Design the support that holds a 32 kg laser source just above the floor of a machine cabinet; we need 120 a year. The source's case is 550 x 440 mm. It is held by four lugs, 3 mm thick, with M5 x 10 screws on a rectangle of 440 mm along the case by 464 mm across, centred on it. The screws are driven from above, and nothing can be held from below once the support is fixed to the flat steel floor. The lugs' seat may be up to 40 mm above that floor.

One sheet with two folded sides does this: 2.5 mm DC01, laser cut, 560 mm long and 500 mm wide, with a 25 mm flange down each long side. The flanges stand on the floor along their whole length and are welded there. The lug screws sit only about 17 mm inboard of them, so the 320 N goes almost straight down and the top hardly bends.

The screws reach 7 mm below the seat. At 25 mm high, their tips stay 18 mm clear of the floor. Four 6.4 mm holes take M5 clinch nuts pressed in from underneath before welding, so nobody has to hold a nut later.

The middle carries nothing, so a 400 x 340 mm window is cut out, which saves about 2.7 kg. Its corners have 20 mm radii, and an 80 mm rim remains all round.

The part in CadQuery (millimetres):

```python
"""Laser shelf."""

import cadquery as cq

LASER_LUGS = (440, 464)
SHELF, SHELF_T = (560, 500, 25), 2.5
CLINCH_NUT = {3: (4.2, 6.3, 1.5), 4: (5.4, 7.9, 2), 5: (6.4, 8.7, 2)}  # hole, body, height


def make_laser_shelf():
    length, width, high = SHELF
    inside = (
        cq.Workplane("XY")
        .box(length, width - 2 * SHELF_T, high - SHELF_T, centered=(True, True, False))
        .edges("|X and >Z")
        .fillet(SHELF_T)
    )
    window = (
        cq.Workplane("XY")
        .box(length - 160, width - 160, high, centered=(True, True, False))
        .edges("|Z")
        .fillet(20)
    )
    return (
        cq.Workplane("XY")
        .box(length, width, high, centered=(True, True, False))
        .edges("|X and >Z")
        .fillet(2 * SHELF_T)
        .cut(inside)
        .cut(window)
        .faces(">Z")
        .workplane(origin=(0, 0, high))
        .rect(*LASER_LUGS, forConstruction=True)
        .vertices()
        .hole(CLINCH_NUT[5][0])
    )


result = make_laser_shelf()
```
